- Function: lead one fan's air into three heat sinks, keep exhaust from intake, and hold down the front of a removable module in a PCR cycler.
- Datums: fan axis, chassis centre plane, module plate's underside. Sizes in mm.
- Chassis walls: 309 apart, with screw holes 60 below the plate, 34 ahead of and 151 behind the axis.
- Fan: below the duct, axis 50 right of centre, 120 square, 116 bore, holes on a 105 square, 0.3 kg, 185 m³/h in free air.
- Sinks: fins end 47.7 below the plate, from 58 to 188 behind the axis.
- Shelf upright: top edge 50.7 below, 186 behind.
- Module plate: rests on the duct's front. M4 thumb screws come down 135 either side of centre, 29 ahead of the axis.
- With the module out, fingers must not reach the fan.
- Quantity: 2,500 a year.

One bent sheet can be floor, front wall and module rest at once. At 2,500 a year, laser cutting and bending 1.52 mm galvanised steel needs no special tool.

The floor lies 49 mm below the module plate, 1.3 mm under the fins, so little air slips beneath them. The front wall closes the space ahead of the fan. It ends in a 47 mm lip under the plate, with two M4 clinch nuts for the thumb screws. Two 10 mm holes in the lip let a screwdriver reach the front fan screws.

At the back the floor passes 4 mm over the shelf's upright with a 0.2 mm gap, which keeps the two air paths apart without another joint. Side flanges, 18 mm deep, carry M3 clinch nuts against the chassis walls.

The fan guard is cut into the floor: 38 slots, 4 mm wide, keep fingertips out. They open about 7,100 mm², so the fan's full 185 m³/h would pass at 7.2 m/s.

CAD program (FreeCAD, mm):

```python
"""Air duct. With the dock shelf it parts the intake side from the exhaust side; the fan blows up through it into the fins.

x = 0 is the chassis centre plane, y = 0 lies 26 behind the fan's axis, and z = 0 lies 189 below the module plate's underside; y points to the rear, z up.
"""

import FreeCAD as App
import Part
from FreeCAD import Vector
from math import sqrt

SHEET = 1.52
CLINCH = {3: 4.2, 4: 5.4, 5: 6.4}  # holes for self-clinching nuts, by thread
CHASSIS_HALF = 156
SINK_Z = 189
INNER_HALF = CHASSIS_HALF - SHEET
DUCT_FRONT = -92
DUCT_LIP = -46
DUCT_Z = 140
DUCT_STEP = 160
DUCT_HALF = INNER_HALF - 0.3
DUCT_FLANGE = 18
DUCT_SCREWS = [(-60, 129), (125, 129)]
FAN_AT = (50, -26)
FAN_PITCH = 105
FAN_BORE = 116
DECK_NUTS = [(-135, -55), (135, -55)]


def pegs(places, z0, z1, d):
    """Holes of diameter d from z0 to z1."""
    return [Part.makeCylinder(d / 2, abs(z1 - z0), Vector(x, y, z0), Vector(0, 0, z1 - z0)) for x, y in places]


def cross_pegs(places, x0, x1, d):
    """Holes along x at (y, z) places, on both sides."""
    return [Part.makeCylinder(d / 2, x1 - x0, Vector(s * x0, y, z), Vector(s, 0, 0)) for y, z in places for s in (-1, 1)]


def on_both_sides(solid):
    return [solid, solid.mirror(Vector(0, 0, 0), Vector(1, 0, 0))]


def folded(middle_line, t, width):
    """Sheet of thickness t along a line with square bends, all to the same side, with an inside radius of t."""
    edges = []
    for line, r in ((middle_line, t), (middle_line[::-1], 2 * t)):  # along the inside of the bends, and back along the outside
        inward = 1.5 * t - r
        start = line[0] + (line[2] - line[1]).normalize() * inward
        for a, corner, b in zip(line, line[1:], line[2:]):
            u, v = (a - corner).normalize(), (b - corner).normalize()
            centre = corner + (u + v) * (1.5 * t)
            p, q = centre - v * r, centre - u * r
            edges.append(Part.LineSegment(start, p).toShape())
            edges.append(Part.Arc(p, centre - (u + v) * (r * sqrt(0.5)), q).toShape())
            start = q
        end = line[-1] + u * inward
        edges.append(Part.LineSegment(start, end).toShape())
        edges.append(Part.LineSegment(end, line[-1] - u * inward).toShape())
    return Part.Face(Part.Wire(edges)).extrude(width)


def slot(x, y, z, length, width, depth):
    """A slot along y with round ends, centred on (x, y), from z down."""
    r = width / 2
    s = length / 2 - r
    a, b = Vector(x + r, y - s, z), Vector(x + r, y + s, z)
    c, d = Vector(x - r, y + s, z), Vector(x - r, y - s, z)
    outline = Part.Wire([
        Part.LineSegment(a, b).toShape(),
        Part.Arc(b, Vector(x, y + s + r, z), c).toShape(),
        Part.LineSegment(c, d).toShape(),
        Part.Arc(d, Vector(x, y - s - r, z), a).toShape(),
    ])
    return Part.Face(outline).extrude(Vector(0, 0, -depth))


def about(centre, places):
    return [(centre[0] + x, centre[1] + y) for x, y in places]


def partition(line, z, y0, y1, screws):
    """A bent sheet from wall to wall of the chassis; from y0 to y1 its edges at height z turn down, with nuts."""
    h, mid = SHEET / 2, INNER_HALF - SHEET / 2
    sheet = folded([Vector(-DUCT_HALF, y, z) for y, z in line], SHEET, Vector(2 * DUCT_HALF, 0, 0))
    x0 = INNER_HALF - 2 * SHEET - 1
    sheet = sheet.cut(on_both_sides(Part.makeBox(200 - x0, y1 - y0 + 4, 4, Vector(x0, y0 - 2, z - 3))))  # bend reliefs
    flanges = [(-mid, z - DUCT_FLANGE), (-mid, z - h), (mid, z - h), (mid, z - DUCT_FLANGE)]
    sheet = sheet.fuse(folded([Vector(x, y0, z) for x, z in flanges], SHEET, Vector(0, y1 - y0, 0))).removeSplitter()
    return sheet.cut(cross_pegs(screws, INNER_HALF - SHEET, INNER_HALF, CLINCH[3]))


def fan_holes():
    return [(x * FAN_PITCH / 2, y * FAN_PITCH / 2) for x in (-1, 1) for y in (-1, 1)]


h = SHEET / 2
duct = partition([(DUCT_LIP, SINK_Z - h), (DUCT_FRONT, SINK_Z - h), (DUCT_FRONT, DUCT_Z - h), (DUCT_STEP + 5, DUCT_Z - h)], DUCT_Z, DUCT_FRONT + 12, DUCT_STEP - 3, DUCT_SCREWS)

holes = []
for x in (5.6 * k for k in range(-9, 10)):  # a grille guards the fan while the module is out; slots of 4 to ISO 13857
    length = round(sqrt(FAN_BORE**2 / 4 - x**2)) - 1
    for s in (-1, 1):
        holes.append(slot(FAN_AT[0] + x, FAN_AT[1] + s * (length + 2) / 2, DUCT_Z, length, 4, SHEET))
holes += pegs(about(FAN_AT, fan_holes()), DUCT_Z, DUCT_Z - SHEET, 5.3)
holes += pegs(DECK_NUTS, SINK_Z, SINK_Z - SHEET, CLINCH[4]) + pegs(about(FAN_AT, fan_holes()[::2]), SINK_Z, SINK_Z - SHEET, 10)  # nuts that hold the module down, and ways to the fan's screws

result = duct.cut(holes).removeSplitter()
Part.show(result)
```
